A gas spring holds up the folding tiller of a pallet stacker. We need the pivot that joins the spring's upper eye to the tiller's arm, 120 a year.

The eye is 8 mm thick with a bore of 8.1. It sits between two lugs, each 4 mm thick with a hole of 8.2, and has 0.5 mm of air at either side, so the lugs measure 17 mm over their outer faces. The holes' axis is 13 mm from the arm's face, which runs alongside.

The spring pushes with 400 N, and the eye turns on the pivot each time the tiller is folded, many times a day. The pivot must not work its way out. Fitters replace the spring on site with hand tools.

Strength hardly matters here: 400 N in double shear is 4 MPa on an 8 mm pin, and bending between the lugs adds about 18. What matters is that it stays in and comes out when wanted.

So I turn a headed pin from C45 bar. The shank is 7.96 in diameter, which slides into eye and lugs by hand. A head of 13 by 3 stops it on one side, and at 6.5 mm radius it clears the arm by another 6.5.

On the other side a groove of 7.6 diameter and 0.9 width takes a standard 8 mm circlip. It starts 0.2 mm outside the lug, so the clip isn't clamped. The pin runs on 3.4 mm past the groove to back it up, and its end has a 0.6 chamfer to find the holes.

Head, shank and groove are turned in one go from the chuck. At 24.5 mm long the pin needs no tailstock, and so no centre hole in its end. Blackening is enough indoors.

The part in build123d (millimetres):

```python
"""Lug pin."""

import math
from build123d import *

TILLER_PIN = 8
GAS_EYE_T = 8
GAS_LUG_T = 4


def corner_edges(points, closed):
    """Lines through (u, v) or (u, v, radius), with an arc at each corner that has a radius."""
    at = [Vector(p[0], p[1]) for p in points]
    corners = []
    for k, p in enumerate(points):
        if len(p) < 3 or not p[2]:
            corners.append([at[k]])
            continue
        back, on = (at[k - 1] - at[k]).normalized(), (at[(k + 1) % len(at)] - at[k]).normalized()
        half = math.acos(back.dot(on)) / 2
        reach = p[2] / math.tan(half)
        corners.append([at[k] + back * reach, at[k] + (back + on).normalized() * (p[2] / math.sin(half) - p[2]), at[k] + on * reach])
    edges = []
    for k, corner in enumerate(corners):
        if len(corner) == 3:
            edges.append(Edge.make_three_point_arc(*corner))
        following = corners[(k + 1) % len(corners)][0]
        if (closed or k + 1 < len(corners)) and (following - corner[-1]).length > 1e-4:
            edges.append(Edge.make_line(corner[-1], following))
    return edges


def outline(plane, points):
    area = sum(a[0] * b[1] - a[1] * b[0] for a, b in zip(points, [*points[1:], points[0]]))
    return Face(Wire(corner_edges(points if area > 0 else points[::-1], True))).moved(Location(plane))


def chamfered(profile):
    """(r, z) or (r, z, chamfer) to plain corners."""
    out = []
    for k, p in enumerate(profile):
        at = Vector(p[0], p[1])
        near = [Vector(q[0], q[1]) for q in (profile[k - 1], profile[(k + 1) % len(profile)])]
        out += [tuple(at + (q - at).normalized() * p[2])[:2] for q in near] if len(p) > 2 else [p]
    return out


def pin_profile(d, half, groove, clip_t):
    """A headed pin with the groove of a retaining clip."""
    r = d / 2 - 0.02
    return [(0, half + 3), (r + 2.5, half + 3, 0.6), (r + 2.5, half), (r, half), (r, -half - 0.2), (groove / 2, -half - 0.2), (groove / 2, -half - 0.3 - clip_t), (r, -half - 0.3 - clip_t), (r, -half - 4.5, 0.6), (0, -half - 4.5)]


GAS_LUG_HALF = GAS_EYE_T / 2 + 0.5 + GAS_LUG_T
GAS_PIN_PROFILE = pin_profile(TILLER_PIN, GAS_LUG_HALF, 7.6, 0.8)
profile = GAS_PIN_PROFILE

with BuildPart() as part:
    revolve(outline(Plane.XZ, chamfered(profile)), Axis.Z)

result = part.part
```
